The base of a thin wing servo houses the motor's rear and the control board, anchors the case screws and bolts to the wing frame by one M2 screw. From the rear end (X), the mid-plane (Y) and the output face (depth), it starts at a flat seam at depth 17 and takes a 12 mm motor at X 22 down to 31, with tags to 32.8; a board from X 2.7 to 15.3 down to 34, on a 1.5 mm foam pad to be squeezed by a third; a tongue 8.36 mm wide and 3.5 mm long at X 12.8 to 15.58; M1.6 screws at X 1.5 and 28.5, Y ±3.5, ending at 21.2; and a rubber grommet at the rear, centred at 19.7, with a 1 mm long neck of 2.9 × 5.7 mm and a 4.3 mm wide collar. The frame hole is at X 15, depth 39, up to 1 mm off along X, its seat 1 mm below the mid-plane, and loads the base with about 27 N along X; the skins leave 11.6 mm at X 0 and 12.9 mm at X 22, and the yearly need is 3,000.

The loads are small, so room decides the shape. The motor is wider than a 10 mm body, and a body that enclosed it would not pass between the skins. I let the 12.05 mm bore open through both broad sides, with windows 7.6 mm wide that leave 0.3 mm lands along the can.

The board's bay is 8.4 mm wide, which leaves 0.8 mm walls. Its floor is at depth 35, 1 mm below the board, so the pad closes from 1.5 to 1 mm. A 4.4 mm wide passage joins bay and motor for the wires.

The grommet's notch is 2.6 × 5.4 mm and open at the seam, so the rubber drops in and is squeezed 0.3 mm when the case closes.

It is milled from 6061-T6, pockets first while the walls are thick, then anodised. The M1.6 threads engage 4.2 mm. The foot tab is 2 mm thick, and its slot gives 2 mm of adjustment each way along X, so friction under the tightened screw carries the 27 N.

CAD program (FreeCAD, mm):

```python
"""Bottom case."""

import FreeCAD as App
import Part
from FreeCAD import Vector

CASE_L, CASE_W, CORNER_R = 30, 10, 1.5
MID_X = CASE_L / 2
UPPER_SEAM_Z, LOWER_SEAM_Z, BASE_Z = -8, -17, -36
EDGE, BASE_EDGE = 0.15, 0.25  # edge breaks
LEAD_IN = 0.3
TAB_T, TAB_OUT, TAB_R = 2, 6, 1.5
TAB_ROOT = 2.1  # the edge break stops this far from the case
FOOT_TAB_W = 10
SLOT_W = 2.3
FOOT_SLOT_RUN = 4
SLOT_DROP = 35
SIDE_SLOT_Z = UPPER_SEAM_Z / 2
FOOT_SLOT_Z = SIDE_SLOT_Z - SLOT_DROP
SCREW_D = 1.6
SCREW_L = 20
TAP_DRILL_D = 1.25
TAP_PAST, DRILL_PAST = 0.6, 1.2  # thread and tap drill beyond a screw's tip
SCREW_XYS = [(x, y) for y in (CASE_W / 2 - CORNER_R, CORNER_R - CASE_W / 2) for x in (CORNER_R, CASE_L - CORNER_R)]
RECESS_Z = -1.2
SCREW_TIP_Z = RECESS_Z - SCREW_L

MESH = {  # module, teeth of the pinion, teeth of the wheel
    1: (0.15, 12, 40),
    4: (0.3, 10, 26),
    5: (0.4, 10, 21),
}


def centres(mesh):
    module, small, large = mesh
    return module * (small + large) / 2


OUTPUT_X = 6.5
PIN_B_X = OUTPUT_X + centres(MESH[5])  # carries gears 2 and 4
PIN_A_X = PIN_B_X + centres(MESH[4])  # carries gears 1 and 3
MOTOR_X = PIN_A_X + centres(MESH[1])
MOTOR_BORE_D, MOTOR_MOUTH = 12.05, 0.2  # with room for the adhesive, and a lead-in
WINDOW_W, WINDOW_Z = 7.6, -31.2
BAY_X0, BAY_X1, BAY_W, BAY_R, BAY_Z = 2.4, 15.6, 8.4, 2.5, -35
WIRE_WAY_W = 4.4
BOARD_X0 = 2.7
BOARD_X1 = 15.3
BOARD_X = (BOARD_X0 + BOARD_X1) / 2
GROMMET_Z = -19.7
NOTCH_W, NOTCH_WALL, NOTCH_H = 2.6, 1, 2 * (LOWER_SEAM_Z - GROMMET_Z)
COLLAR_W = 4.3
COLLAR_DROP = 0.8
COLLAR_R = 0.8


def rounded_rectangle(x0, x1, width, radius, z):
    """A level wire from x0 to x1, centred on the X axis."""
    y = width / 2 - radius
    corners = [(x1 - radius, y, 0), (x0 + radius, y, 90), (x0 + radius, -y, 180), (x1 - radius, -y, 270)]
    arcs = [Part.makeCircle(radius, Vector(cx, cy, z), Vector(0, 0, 1), a, a + 90) for cx, cy, a in corners]
    edges = []
    for arc, following in zip(arcs, arcs[1:] + arcs[:1]):
        start = arc.valueAt(arc.LastParameter)
        end = following.valueAt(following.FirstParameter)
        edges += [arc, Part.makeLine(start, end)]
    return Part.Wire(edges)


def prism(wire, height):
    return Part.Face(wire).extrude(Vector(0, 0, height))


def case_outline(z):
    return rounded_rectangle(0, CASE_L, CASE_W, CORNER_R, z)


def motor_room(z, height):
    """The motor's bore, open to both broad sides; the windows' edges keep a land."""
    bore = Part.makeCylinder(MOTOR_BORE_D / 2, height, Vector(MOTOR_X, 0, z))
    depth = MOTOR_BORE_D + 1
    windows = Part.makeBox(WINDOW_W, depth, height, Vector(MOTOR_X - WINDOW_W / 2, -depth / 2, z))
    return bore.fuse(windows)


def bay_outline(z, play=0):
    return rounded_rectangle(BAY_X0 + play, BAY_X1 - play, BAY_W - 2 * play, BAY_R - play, z)


def foot_slot(width):
    """The foot tab's slot, as thick as the tab."""
    r, y, z = width / 2, -TAB_T / 2, FOOT_SLOT_Z
    x0, x1 = MID_X - FOOT_SLOT_RUN / 2, MID_X + FOOT_SLOT_RUN / 2
    a, b = Vector(x0, y, z - r), Vector(x1, y, z - r)
    c, d = Vector(x1, y, z + r), Vector(x0, y, z + r)
    outline = Part.Wire([
        Part.LineSegment(a, b).toShape(),
        Part.Arc(b, Vector(x1 + r, y, z), c).toShape(),
        Part.LineSegment(c, d).toShape(),
        Part.Arc(d, Vector(x0 - r, y, z), a).toShape(),
    ])
    return Part.Face(outline).extrude(Vector(0, TAB_T, 0))


def tab_plate():
    """A slotted plate in the mid-plane with its edges broken."""
    plate = Part.makeBox(FOOT_TAB_W, TAB_T, 2 * TAB_OUT, Vector(MID_X - FOOT_TAB_W / 2, -TAB_T / 2, BASE_Z - TAB_OUT))
    corners = [e for e in plate.Edges if abs(e.tangentAt(e.FirstParameter).y) > 0.999]
    plate = plate.makeFillet(TAB_R, corners)
    plate = plate.cut(foot_slot(SLOT_W))
    rims = [e for e in plate.Edges if abs(abs(e.CenterOfMass.y) - TAB_T / 2) < 0.001]
    return plate.makeChamfer(EDGE, rims)


case = prism(case_outline(BASE_Z), LOWER_SEAM_Z - BASE_Z)
case = case.makeChamfer(BASE_EDGE, [e for e in case.Edges if abs(e.CenterOfMass.z - BASE_Z) < 0.001])

# Foot tab
root = Part.makeBox(FOOT_TAB_W, TAB_T, TAB_ROOT, Vector(MID_X - FOOT_TAB_W / 2, -TAB_T / 2, BASE_Z - TAB_ROOT))
root = root.cut(foot_slot(SLOT_W + 3 * EDGE))
case = case.fuse(tab_plate()).fuse(root).removeSplitter()

case = case.cut(motor_room(WINDOW_Z, LOWER_SEAM_Z - WINDOW_Z))

# Board bay, and the way for the motor's wires to the room under its cap
bay_h = LOWER_SEAM_Z - BAY_Z
case = case.cut(prism(bay_outline(BAY_Z), bay_h))
case = case.cut(Part.makeBox(MOTOR_X - BOARD_X, WIRE_WAY_W, bay_h, Vector(BOARD_X, -WIRE_WAY_W / 2, BAY_Z)))
case = case.cut(Part.makeCylinder(BAY_W / 2, bay_h, Vector(MOTOR_X, 0, BAY_Z)))

# Notch for the grommet's neck and room for its collar
case = case.cut(Part.makeBox(3 * NOTCH_WALL, NOTCH_W, NOTCH_H, Vector(-NOTCH_WALL / 2, -NOTCH_W / 2, LOWER_SEAM_Z - NOTCH_H)))
collar_h = NOTCH_H + COLLAR_DROP
collar = rounded_rectangle(NOTCH_WALL, NOTCH_WALL + COLLAR_W, COLLAR_W, COLLAR_R, LOWER_SEAM_Z - collar_h)
case = case.cut(prism(collar, collar_h))

# Lead-ins for the board and tongue, the motor and the grommet's neck
case = case.cut(Part.makeLoft([bay_outline(LOWER_SEAM_Z - LEAD_IN), bay_outline(LOWER_SEAM_Z, -LEAD_IN)], True, True))
case = case.cut(Part.makeCone(MOTOR_BORE_D / 2, MOTOR_BORE_D / 2 + MOTOR_MOUTH, MOTOR_MOUTH, Vector(MOTOR_X, 0, LOWER_SEAM_Z - MOTOR_MOUTH)))
neck = Part.makePolygon([Vector(-2 * NOTCH_WALL, y, z) for y, z in [
    (-NOTCH_W / 2, LOWER_SEAM_Z - LEAD_IN),
    (NOTCH_W / 2, LOWER_SEAM_Z - LEAD_IN),
    (NOTCH_W / 2 + LEAD_IN, LOWER_SEAM_Z),
    (-NOTCH_W / 2 - LEAD_IN, LOWER_SEAM_Z),
    (-NOTCH_W / 2, LOWER_SEAM_Z - LEAD_IN),
]])
case = case.cut(Part.Face(neck).extrude(Vector(4 * NOTCH_WALL, 0, 0)))

# M1.6 holes for the case screws
for x, y in SCREW_XYS:
    for d, past in ((SCREW_D, TAP_PAST), (TAP_DRILL_D, DRILL_PAST)):
        end_z = SCREW_TIP_Z - past
        case = case.cut(Part.makeCylinder(d / 2, LOWER_SEAM_Z - end_z, Vector(x, y, end_z)))

result = case.removeSplitter()
Part.show(result)
```
